A painting robot of about 150 kg stands on a welded steel booth floor. This part joins the two: it stays in the booth for good, while the robot may be exchanged.

Datum: the robot's vertical axis.
- The robot's foot is 380 mm across its flats, with corners cut at 45 degrees, 68 mm off each side, and rounded to 30 mm. It has eight holes for M12 screws at (±150, ±112) and (±112, ±150); the screws reach 19 mm below the foot.
- Two 12 mm dowels at (±172, 0) locate the foot. They are 28 mm long and must stand 8 mm proud.
- A round service cover, 296 mm across, must come out downward from the foot's middle.
- The shoulder's peak torque of 1,030 N m tips the foot.
- The part is joined to the floor frame on site.
- 300 a year.

The plate has to be welded to the frame, so I use S235, laser cut to the outline of the foot and 1 mm inside it on each side. The tipping torque pulls the worst screw, 187 mm from the centre, with 1,030,000 × 187 / 140,200 = 1.4 kN, the divisor being the sum of the screws' squared distances from the tipping axis. That is little for an M12.

The thickness comes from the screws and dowels. At 20 mm, the 19 mm of screw is all in thread and its tip stays inside, and a 28 mm dowel set flush below stands 8 mm proud. The threads go right through, which makes them easy to tap and to clean.

The dowel holes are 11.98 mm, a light press, so the dowels stay behind when the robot is lifted off. The middle is open at 302 mm, which leaves 3 mm all round the service cover.

The model, in CadQuery:

```python
"""Sole plate. Welded to the booth's frame on site. The robot's vertical axis is z; the plate's underside lies on z = 0, and the foot stands on z = 20."""

import cadquery as cq

SOLE_T = 20  # the steel plate that the robot is bolted to, without the booth's frame under it
PRESS = 0.02


def corners(u, v):
    return [(a * u, b * v) for a in (1, -1) for b in (1, -1)]


FOOT, FOOT_CORNER = 380, 122
FLOOR_SCREW_M = 12
FLOOR_SCREWS = corners(150, 112) + corners(112, 150)
DOWEL_D = 12
DOWELS = [(172, 0), (-172, 0)]
SOLE_HOLE = 302


def octagon(half, corner):
    return [(s * x, s * y) for s in (1, -1) for x, y in ((half, corner), (corner, half), (-corner, half), (-half, corner))]


SOLE_PLAN = octagon(FOOT / 2 - 1, FOOT_CORNER - 0.5)

plate = (
    cq.Workplane("XY")
    .polyline(SOLE_PLAN)
    .close()
    .extrude(SOLE_T)
    .edges("|Z")
    .fillet(30)
    .faces(">Z")
    .workplane(origin=(0, 0, SOLE_T))
    .tag("top")
    .hole(SOLE_HOLE)
    .workplaneFromTagged("top")
    .pushPoints(DOWELS)
    .hole(DOWEL_D - PRESS)
    .workplaneFromTagged("top")
    .pushPoints(FLOOR_SCREWS)
    .hole(FLOOR_SCREW_M)
)

result = plate
```
